Below the bed of a laminator, this rail carries the slack lower run of a 16B roller chain, 2.75 kg/m, and half of a 45 kg draw bar that passes with it at 375 mm/s. From the underside of the chain's rollers and the inner face of the bed beam, the chain's middle lies 45 inward, the beam's underside is 280 up, and cross beams at y = ±1,160 and ±3,625 have their undersides 40 higher still. Oil pipes of 60 at y = -250 and -450 and a vacuum flange of 130 at y = 330 cross above the chain, centred about 125 up; the chain runs free before and after the rail, and 720 rails are needed a year.

The chain needs a long support hung from above, with pipes passing through the space between. A folded strip does both: S235, 4 thick, laser-cut, bent on the long brake and painted after welding.

The section is a U. Its inner lip stands under the chain's middle, and the rollers run on its edge between the link plates. The outer web is 60 high and ends 32 above the running edge, which leaves the pipes and the flange free. Only at the four cross beams does it rise as hangers 100 wide, which lap the bed beam by 38 for the weld and end just under the cross beams.

Between hangers 2,365 is free. With the draw bar in the middle and the weight of chain and rail, 222 x 2,365 / 4 + 0.065 x 2,365² / 8 = 177 N m, or about 60 MPa where a drain slot weakens the folds.

Both ends of the lip slope down by 6 over 60, so that the rollers run on and off without a knock. The rail is 7,800 long.

CAD program (CadQuery, mm):

```python
"""Return rail. Hangs from a bed beam's inner face, at x = 0; the rollers of a chain's lower run ride on its lip, at z = 0."""

import cadquery as cq

BODY_W = 3650
SKIN_X = BODY_W / 2
FRAME_X = SKIN_X - 50  # outer face of sills and columns
COLUMN = 140
BED_X = FRAME_X - COLUMN
DRAIN_W = 5
BED_BEAM_W = 100
BED_BEAM_H = 300
BED_TOP = 905
BED_IN_X = BED_X - BED_BEAM_W
CROSS_BEAM_YS = (-3625, -1160, 1160, 3625)
RAMP_L = 60
ROLL_LOW_Z = 410
CHAIN_ROLLER = 15.9
CHAIN_H = 21
CHAIN_X = 1490
HUB_D = 133
CHAIN_BACK = (HUB_D + CHAIN_H + CHAIN_ROLLER) / 2  # from a sprocket's axis to the outside of the chain's rollers
RETURN_RAIL_T, RETURN_RAIL_L, RETURN_LIP_H, RETURN_WEB_H, HANGER_W, HANGER_LAP = 4, 7800, 28, 60, 100, 38


def span(size, middle=0):
    return middle - size / 2, middle + size / 2


def block(xs, ys, zs):
    """A box between two values on each axis."""
    middle = tuple(sum(ends) / 2 for ends in (xs, ys, zs))
    return cq.Workplane("XY", origin=middle).box(*(abs(b - a) for a, b in (xs, ys, zs)))


mid, top, lip = RETURN_RAIL_T / 2, BED_TOP - BED_BEAM_H + HANGER_LAP - ROLL_LOW_Z + CHAIN_BACK, CHAIN_X - BED_IN_X
edges = [-RETURN_RAIL_L / 2, *(y for beam in CROSS_BEAM_YS for y in span(HANGER_W, beam)), RETURN_RAIL_L / 2]

inner_r = RETURN_RAIL_T  # the usual inside radius is one thickness
outer_r = inner_r + RETURN_RAIL_T
under, floor = -RETURN_LIP_H, RETURN_RAIL_T - RETURN_LIP_H

rail = (
    cq.Workplane("XZ")
    .moveTo(0, top)
    .lineTo(0, under + outer_r)
    .tangentArcPoint((-outer_r, under), relative=False)
    .lineTo(lip - mid + outer_r, under)
    .tangentArcPoint((lip - mid, under + outer_r), relative=False)
    .lineTo(lip - mid, 0)
    .lineTo(lip + mid, 0)
    .lineTo(lip + mid, floor + inner_r)
    .tangentArcPoint((lip + mid + inner_r, floor), relative=False)
    .lineTo(-RETURN_RAIL_T - inner_r, floor)
    .tangentArcPoint((-RETURN_RAIL_T, floor + inner_r), relative=False)
    .lineTo(-RETURN_RAIL_T, top)
    .close()
    .extrude(RETURN_RAIL_L / 2, both=True)
)

for between in zip(edges[::2], edges[1::2]):
    rail = rail.cut(block((-RETURN_RAIL_T, 0), between, (RETURN_WEB_H - RETURN_LIP_H, top)))

drain_slots = (
    cq.Workplane("XY", origin=(lip / 2, 0, -RETURN_LIP_H))
    .rarray(-lip, RETURN_RAIL_L / 10, 2, 9)
    .box(6 * RETURN_RAIL_T, 2 * DRAIN_W, 6 * RETURN_RAIL_T)
)
rail = rail.cut(drain_slots)

lead_in = (
    cq.Workplane("YZ", origin=(lip, 0, 0))
    .polyline([(edges[0], 0), (edges[0], -6), (edges[0] + RAMP_L, 0)])
    .close()
    .extrude(mid, both=True)
)
rail = rail.cut(lead_in).cut(lead_in.mirror("XZ"))

result = rail
```
